This ring is the lowest turning part of a tripod head, and 1,000 a year are needed. It turns round a fixed hub; heights count from the tripod's face, which it must not touch. The hub has a foot 56 mm across, up to 2.2 mm, and a 36 mm post. An acetal washer, 43.6 mm across, lies on the foot up to 3.2 mm, and another lies on the ring at 10 mm. Round the post, between them, sits a brake ring 39.98 mm across, pressed by a radial M5 screw at 6.6 mm height with 540 N. The head's floor rests on the ring at 10 mm, held by four M4 screws on a 26 mm radius, at 45 degrees to the M5 screw, which reach 7 mm down. The camera tips the floor with 7 N m.

Everything here is concentric, so the ring is turned from 6061 aluminium, drilled and tapped, and anodised black. It is 60 mm across and 9 mm high, and starts 1 mm above the tripod so that it turns free.

A 56.6 mm recess drops over the hub's foot with 0.3 mm of room all round and hides the washer. Above it, a 40 mm bore holds the brake ring, and the shoulder between the two runs on the lower washer.

The four M4 threads go through the 6.8 mm above the recess. Tipping puts about 95 N on each of two screws (7 N m over 36.8 mm, shared by two). The M5 thread has the full 10 mm of radial wall to carry 540 N. Its weak point is height: only 0.9 mm of metal is left above it and below it.

CAD program (OpenSCAD, mm):

```openscad
// Base ring.

$fn = 96;

EDGE = 0.4;
BASE_D = 60;
BASE_LIFT = 1;
BASE_H = 10;
FOOT_D = 56;
FOOT_T = 2.2;
GLIDE_T = 1;
RING_SEAT = FOOT_T + GLIDE_T;
BRAKE_D = 40;
BASE_SCREWS = [for (a = [45 : 90 : 315]) [26 * cos(a), 26 * sin(a)]];
LOCK_Z = (RING_SEAT + BASE_H) / 2;
LOCK_D = 5;

eps = 0.01;

module ring() {
    seat_r = (FOOT_D + 0.6) / 2;

    difference() {
        rotate_extrude($fn = 192)
            polygon([
                [seat_r, BASE_LIFT],
                [BASE_D / 2 - EDGE, BASE_LIFT],
                [BASE_D / 2, BASE_LIFT + EDGE],
                [BASE_D / 2, BASE_H - EDGE],
                [BASE_D / 2 - EDGE, BASE_H],
                [BRAKE_D / 2, BASE_H],
                [BRAKE_D / 2, RING_SEAT],
                [seat_r, RING_SEAT]
            ]);

        for (p = BASE_SCREWS)
            translate([p.x, p.y, BASE_LIFT])
                cylinder(d = 4, h = BASE_H - BASE_LIFT + eps);
    }
}

module lock() {
    translate([0, BASE_D / 2 + eps, LOCK_Z])
        rotate([90, 0, 0])
            cylinder(d = LOCK_D, h = BASE_D / 4 + eps);
}

difference() {
    ring();
    lock();
}
```
